Rear half of the wall round a robot's base; 1,000 a year. Datum: floor, midway between the drive wheels; y forward, z up.

- Outer surface, a rounded square (half width, rear reach): 233, 239 at z 22; 242, 248 at 70; 248, 252 at 130; 250, 253 at 184.
- Spans z 28 to 176; trim is glued on top.
- Base plate: underside z 85, edge at x ±239, y −245; M4 threads at (±62,−228), (±122,−218).
- Front half meets it at y 0 with a 1 mm gap, and has a slot 1.5 to 2.9 mm under its skin, reaching to y 5, z 38 to 170.
- Ultrasonic sensors, 16 mm, face rearward at x ±125, z 152.
- Charging contacts: 16 mm heads on M5 studs at x 0, z 106 and 136, seated at y −249.
- Charger socket: 8 mm thread, right flank, y −100, z 125.
- Brakes turn out to x ±213.

It meets shoes, mops and the dock at 0.3 m/s.

Lugs, sensor sleeves, contact seats and seam tongues all belong to this wall. Injection moulding in ABS brings them in one shot, and 1,000 a year can carry the mould. The wall is 3 mm thick and tough enough for kicks.

The mould opens rearward, so the sleeves and contact seats run that way and the flanks have 1% of draft. The sleeves give the 16 mm sensors a 16.5 mm bore that narrows slightly outward. At the contacts the wall steps in to leave 3 mm between head and nut.

Four lugs reach under the base plate, each with a 4.5 mm hole. These holes, like the 8.2 mm one for the socket, lie across the pull and are drilled afterwards in a jig. The lugs taper with their draft, so they meet the plate about 10 mm outside their screws.

At each side a tongue about 1 mm thick reaches 4.5 mm past the centre line into the front half's slot and keeps the surfaces flush. Inside corners have 1 mm radii at the lugs and 1.5 mm at the contacts.

The model, in build123d:

```python
"""Rear skirt."""

import functools
import math
from build123d import *

BODY = (
    (244, -252, 220, 250, 220, 0.84), (249, -256, 265, 253, 265, 0.84), (252, -257, 330, 253, 330, 0.84),
    (251, -256, 420, 251, 420, 0.84), (246, -252, 520, 247, 520, 0.84), (239, -246, 615, 242, 615, 0.84),
    (229, -239, 710, 237, 700, 0.84), (217, -229, 808, 233, 768, 0.84), (207, -221, 878, 228, 818, 0.84),
    (196, -215, 922, 220, 852, 0.82), (183, -206, 950, 204, 877, 0.79), (171, -193, 966, 180, 897, 0.76),
    (160, -174, 971, 150, 911, 0.73), (149, -150, 968, 120, 918, 0.71),
)
BASE = ((233, -239, 22, 239, 22, 0.84), (242, -248, 70, 248, 70, 0.84), (248, -252, 130, 252, 130, 0.84), (250, -253, 184, 253, 184, 0.84))
WALL = 3
ROOT_R = WALL / 2
LUG_ROOT_R = 1
SEAM = 1
DRAFT, FLANK_DRAFT = 1, 0.01
FAR = 400  # a cut that runs right out of the robot
TONGUE_L = 4.5  # the rear halves' tongues lie between a lip and keeper ribs of the front halves
TONGUE_Z = {BODY: (240, 550), BASE: (40, 168)}
TOP_SLOPE = math.degrees(math.atan2(BODY[-1][2] - BODY[-1][4], BODY[-1][3] - BODY[-1][1]))
CLEARANCE = 28
SKIRT_TOP = 176
PAN_Z = 85
PAN_PLAN = (239, 245)
SKIRT_LUGS, LUG_BEARS = ((62, 228), (-62, 228), (122, 218), (-122, 218)), 10  # a drafted lug meets the pan this far outside its screw
REAR_SONARS = ((125, 152), (-125, 152))
SONAR_D = 16
CONTACT_Y, CONTACT_Z, CONTACT_D = -249, (106, 136), 16
INLET_AT, INLET_HOLE = (-100, 125), 8.2  # y, z of the socket for a cable charger, in the right flank


def section(half, y0, z0, y1, z1, full):
    """A rounded square of four Bezier quarters, in the plane through its rear and front points; its flanks have draft from y = 0."""
    edges = []
    for x, y in ((half, y1), (-half, y1), (-half, y0), (half, y0)):
        poles = [(x, 0), (x * (1 - FLANK_DRAFT), full * y), (full * x, y), (0, y)][::1 if x * y > 0 else -1]
        edges.append(Edge.make_bezier(*[(u, v, z0 + (z1 - z0) * (v - y0) / (y1 - y0)) for u, v in poles]))
    return Wire(edges)


@functools.cache
def skin(depth=0.0, rows=BODY):
    """The solid that lies `depth` under the outer surface."""
    profiles = [[Vector(r[0], r[2] - r[1] * (r[4] - r[2]) / (r[3] - r[1])), Vector(-r[1], r[2]), Vector(r[3], r[4])] for r in rows]
    sections = []
    for k, row in enumerate(rows):
        ways = [(b - a).normalized() for a, b in zip(profiles[max(k - 1, 0)], profiles[min(k + 1, len(rows) - 1)])]
        if row == BODY[-1]:
            ways = [Vector(-1, 0).rotate(Axis.Z, turn) for turn in (0, TOP_SLOPE, -TOP_SLOPE)]
        side, rear, front = (point + Vector(-way.Y, way.X) * depth for point, way in zip(profiles[k], ways))
        sections.append(section(side.X, -rear.X, rear.Y, front.X, front.Y, row[5]))
    return Solid.make_loft(sections)


def skin_y(x, z, way, depth=0.0, rows=BODY):
    """Where the front (way 1) or the rear (way -1) of that solid lies at x, z."""
    return way * max(way * point.Y for point, _ in skin(depth, rows).find_intersection_points(Axis((x + 0.01, 0, z), (0, way, 0))))


def skin_x(y, z, depth=0.0, rows=BODY):
    """Where the right flank of that solid lies at y, z."""
    return max(point.X for point, _ in skin(depth, rows).find_intersection_points(Axis((0, y + 0.01, z), (1, 0, 0))))


def block(x=(-FAR, FAR), y=(-FAR, FAR), z=(-FAR, 3 * FAR)):
    return Solid.make_box(*(abs(b - a) for a, b in (x, y, z)), Plane((min(x), min(y), min(z))))


def rounded_polygon(corners, plane=Plane.XY):
    """A face through corners (u, v) or (u, v, radius)."""
    face = Face(Wire.make_polygon([corner[:2] for corner in corners]))
    for corner in corners:
        if len(corner) > 2 and corner[2] > 0:
            face = face.fillet_2d(corner[2], [face.vertices().sort_by_distance((*corner[:2], 0))[0]])
    return plane * (face if face.normal_at().Z > 0 else -face)


def symmetric(corners):
    """The right half of an outline, completed by its mirror image."""
    return [*corners, *((-corner[0], *corner[1:]) for corner in reversed(corners))]


def holes(points, d, plane=Plane.XY):
    """A sketch of equal round holes."""
    with BuildSketch(plane) as sketch:
        with Locations(*points):
            Circle(d / 2)
    return sketch.sketch


def pierce(sketch):
    """Cuts a sketch right through the piece that is being built."""
    extrude(sketch, 3 * FAR, both=True, mode=Mode.SUBTRACT)


def inside_corners(part, longer_than=0):
    """The sharp edges at which two faces meet in a hollow."""
    normals, corners = {}, ShapeList()
    for face in part.faces():
        for edge in face.edges():
            normal = face.normal_at(edge @ 0.5)
            if normal.cross(normals.setdefault(edge, normal)).dot(edge % 0.5) < -0.5 and edge.length > longer_than:
                corners.append(edge)
    return corners


def cone(at, way, d, length, draft=DRAFT):
    """A drafted boss or core pin that widens from its tip."""
    return Solid.make_cone(d / 2, d / 2 + length * math.tan(math.radians(draft)), length, Plane(at, z_dir=way))


def along_seam(rows, corners, past=0.0):
    """A section (depth under the skin, y) carried up the seam of each flank."""
    low, high = TONGUE_Z[rows][0] - past, TONGUE_Z[rows][1] + past
    flank = [(skin_x(0, z, 0.0, rows), z) for z in (low + k * (high - low) / 8 for k in range(9))]
    return [Solid.make_loft([Wire.make_polygon([(side * (x - depth), y, z) for depth, y in corners]) for x, z in flank]) for side in (1, -1)]


def seam_tongues(rows):
    return along_seam(rows, [(1.6, -SEAM), (2.85, -SEAM), (2.7, TONGUE_L), (1.8, TONGUE_L)])


def sonar_y(x, z, way):
    """The face of an ultrasonic sensor lies just under the skirt's surface."""
    return round(skin_y(abs(x) + SONAR_D / 2, z, way, 0.0, BASE) - way * 0.5, 1)


def skirt(way, sonars, drilled):
    """Half of the base's wall, with lugs under the pan and sleeves for the ultrasonic sensors."""
    with BuildPart() as half:
        add(skin(0.0, BASE) & block(y=(way * SEAM / 2, way * FAR), z=(0, SKIRT_TOP)))
        split(bisect_by=Plane((0, way * PAN_PLAN[1], CLEARANCE), z_dir=(0, way * FLANK_DRAFT, 1)), keep=Keep.TOP)  # draft of the lower edge
        add(skin(WALL, BASE), mode=Mode.SUBTRACT)
        for x, y in SKIRT_LUGS:
            tab = symmetric([(24, 45), (14, -8, 4)])
            lug = Solid.extrude(rounded_polygon([(x + u, way * (y + v), *r) for u, v, *r in tab]), (0, 0, FAR))
            wedge = [(way * (y + v), PAN_Z - WALL / 2 + w) for w, v in symmetric([(WALL / 2 + (v - LUG_BEARS) * FLANK_DRAFT, v) for v in (-10, 50)])]
            add(lug & Solid.extrude(rounded_polygon(wedge, Plane.YZ.offset(x - 30)), (60, 0, 0)) & skin(WALL / 2, BASE))
        if drilled:
            extrude(holes([(x, way * y) for x, y in SKIRT_LUGS], 4.5, Plane.XY.offset(PAN_Z)), -WALL, mode=Mode.SUBTRACT)
        for x, z in sonars:
            mouth = (x, sonar_y(x, z, way) - way * 10, z)
            add(cone(mouth, (0, way, 0), SONAR_D + 4.5, 30) & skin(WALL / 2, BASE))
            add(cone(mouth, (0, way, 0), SONAR_D + 0.5, 30, -0.55), mode=Mode.SUBTRACT)  # 0.2 of play at the outer face
        fillet(inside_corners(half.part, 2 * WALL), LUG_ROOT_R)
    return half.part


def contact_seats(grow=0.0):
    return [cone((0, CONTACT_Y + grow, z), (0, -1, 0), CONTACT_D + 1 + 2 * grow, 15, 3) for z in CONTACT_Z]


def inlet_place(depth=0.0):
    """On the skirt's outer or inner face at the charger's socket, with Z outward."""
    y, z = INLET_AT
    at, normal = max(skin(0.0, BASE).find_intersection_points(Axis((0, y, z), (1, 0, 0))), key=lambda hit: hit[0].X)
    return Plane(at, z_dir=normal).offset(-depth)


drilled = True

with BuildPart() as half:
    add(skirt(-1, REAR_SONARS, drilled))
    add([pad & skin(WALL / 3, BASE) for pad in contact_seats(WALL)])
    fillet(inside_corners(half.part, 2 * WALL), ROOT_R)
    add(contact_seats(), mode=Mode.SUBTRACT)
    pierce(holes([(0, z) for z in CONTACT_Z], 5.5, Plane.XZ))
    add(seam_tongues(BASE))
    if drilled:
        extrude(holes([(0, 0)], INLET_HOLE, inlet_place()), 2 * WALL, both=True, mode=Mode.SUBTRACT)

result = half.part
```
